- Purpose: a charging contact on the front of a round robot, which drives up against a level spring rail on its dock.
- Datum: the robot's upright axis.
- The shell's face has a radius of 248 mm. The contact must stand at least 2 mm proud of it over 65 mm of its width, so that the robot may arrive somewhat turned or off to one side.
- It sits in a plastic holder, in a pocket 74.4 wide and 6.4 high with a flat floor 238 mm from the axis.
- Two M3 screws come through that floor from behind, 22 mm to each side of the middle, and reach up to 5.5 mm into the contact. One also clamps the cable terminal.
- Current: 5 A. It rubs on the rail at every docking, and is wiped with disinfectant.
- 600 a year.

Contact, thread and wear face can be one solid piece, so this is a bar cut by laser from 6 mm brass plate. The plate's thickness is the contact's height, and the cut gives the whole outline: a flat back, 74 wide, and a front of 250.5 mm radius. That curve is concentric with the shell, so the contact stands 2.5 proud right up to its rounded corners, and the rail meets the same face when the robot arrives a little turned. The front corners have a 2.5 mm radius so that they don't catch.

It is 12.5 deep in the middle and 11.5 at the screws. The M3 threads are 7 deep and blind, with drilled holes of 8.5, so the front stays whole. Brass carries 5 A easily and takes a thread well; nickel plating keeps the rubbing face from tarnishing.

The part in CadQuery (millimetres):

```python
"""Dock contact."""

import math

import cadquery as cq

SIDES = (-1, 1)
BASE_R = 250
BAND_DEPTH = 2
CONTACT_W = 74
CONTACT_H = 6
CONTACT_PROUD = 2.5
CONTACT_BACK = 238
CONTACT_SCREW_X = 22
PITCH = {3: 0.5, 4: 0.7, 5: 0.8, 6: 1, 8: 1.25, 10: 1.5, 12: 1.75, 20: 1.5}
CONTACT_THREAD = 7

CONTACT_TAPS = [(0, s * CONTACT_SCREW_X) for s in SIDES]


def tap(body, places, d, depth):
    """A blind thread with three pitches of core hole under it."""
    return (
        body.pushPoints(places)
        .hole(d, depth)
        .pushPoints(places)
        .hole(d - PITCH[d], depth + 3 * PITCH[d])
    )


front_r = BASE_R - BAND_DEPTH + CONTACT_PROUD
corner_y = -math.sqrt(front_r**2 - (CONTACT_W / 2) ** 2)

contact = (
    cq.Workplane("XY")
    .moveTo(-CONTACT_W / 2, -CONTACT_BACK)
    .lineTo(-CONTACT_W / 2, corner_y)
    .threePointArc((0, -front_r), (CONTACT_W / 2, corner_y))
    .lineTo(CONTACT_W / 2, -CONTACT_BACK)
    .close()
    .extrude(CONTACT_H / 2, both=True)
    .edges("|Z")
    .edges("<Y")
    .fillet(2.5)
    .copyWorkplane(cq.Workplane("ZX", origin=(0, -CONTACT_BACK, 0)))
)
contact = tap(contact, CONTACT_TAPS, 3, CONTACT_THREAD)

result = contact
```
